- Joins an air piston to the fork of a toggle. Rollers beside the fork take the toggle's side load.
- Datum: the piston's face toward the rod.
- Piston: M6 through 9.5 mm, its first 2 mm opened to 7 mm for an O-ring 4.5 x 1.5.
- The rod slides 42.3 mm in a plain bush of 10 mm bore and a lip seal for a 10 mm rod. It is pushed in with its piston end first.
- The fork's face lies 78.7 mm from the datum, with M6 running 11.7 mm deep into a slot that must stay free.
- A 1 mm steel plate with a 6.4 mm hole is clamped under the fork and must sit centred.
- Force: 295 N push, 248 N pull.
- Dry air on one side, grease on the other; 1,000 a year.

The seal needs a smooth rod that does not rust, and dry air brings no oil to protect it, so this is bright 303 bar, turned and threaded at both ends, then ground centreless to 9.96 mm. That leaves 0.04 mm in the bush.

The ground length is 77.7 mm; with the 1 mm plate it makes the 78.7 mm asked for. Both shoulders are square, so piston and plate seat on faces and not on threads.

The weakest sections are the 4.6 mm reliefs. The push goes through the shoulders, so the reliefs carry only the pull: 248 N over 16.6 mm² is 15 MPa. Tightening loads them more: each newton metre on the M6 puts in about 830 N, or 50 MPa. So both ends are tightened to 2 N m and no more: that is 100 MPa, or about 140 with the twist, where 303 yields from 190, and its 1,660 N far exceed the pull. Beside the piston, the relief also gives the O-ring its seat.

The piston's stud is 9 mm long, 0.5 short of the far face. The fork's is 11 mm and ends 1.7 mm before the slot. It starts with a plain 6 mm neck, 0.8 mm long, which centres the plate. The neck is shorter than the plate is thick, because 1 mm sheet can be 0.05 mm thin: a 1 mm neck would then meet the mouth of the fork's thread and leave the plate loose by as much. At 0.8 mm it still ends 0.15 mm inside such a plate, and the relief is carried up to it.

A slim taper, 0.4 mm deep and 1.2 long, leads the piston end through the lip seal.

The model, in CadQuery:

```python
"""Piston rod. z = 0 is the piston's shoulder. A short plain neck at the other end centres the flag."""

import cadquery as cq

LEAD_IN = 0.3                   # chamfer on the shoulder at the fork's end
CRANK = 18
OVER_CENTRE = 0.7               # rod travel past dead centre
FORK_L = 19
PIN_CLOSED = CRANK + OVER_CENTRE
HEAD_BOTTOM = -67
FLANGE_T = 8
BARREL_TOP = HEAD_BOTTOM - FLANGE_T
SPIGOT_L = 4
ROD_D, ROD_M, RELIEF_D, RELIEF_W, PISTON_STUD, FORK_STUD = 9.96, 6, 4.6, 2, 9, 11
ROD_LEAD_IN, ROD_LEAD_IN_L = 0.4, 1.2               # the rod enters its seal with the piston's end
FLAG_T = 1
NECK_L = 0.8                    # shorter than the thinnest flag, so that the fork clamps the flag and never meets the neck
ROD_L = PIN_CLOSED - FORK_L - FLAG_T - (BARREL_TOP - SPIGOT_L)


def section(points):
    """The half section (radius, z) of a round piece."""
    return cq.Workplane("XZ").polyline(points).close()


r, m, relief, tip = ROD_D / 2, ROD_M / 2, RELIEF_D / 2, ROD_L + FORK_STUD
neck, thread = ROD_L + NECK_L, ROD_L + FLAG_T + RELIEF_W        # where the neck ends and the fork's thread starts
rod = section([(0, -PISTON_STUD), (m - 0.7, -PISTON_STUD), (m, 0.7 - PISTON_STUD), (m, -RELIEF_W), (relief, -RELIEF_W), (relief, 0),
               (r - ROD_LEAD_IN, 0), (r, ROD_LEAD_IN_L), (r, ROD_L - LEAD_IN), (r - LEAD_IN, ROD_L), (m, ROD_L), (m, neck), (relief, neck),
               (relief, thread), (m, thread), (m, tip - 0.7), (m - 0.7, tip), (0, tip)]).revolve(360, (0, 0, 0), (0, 1, 0))

result = rod
```
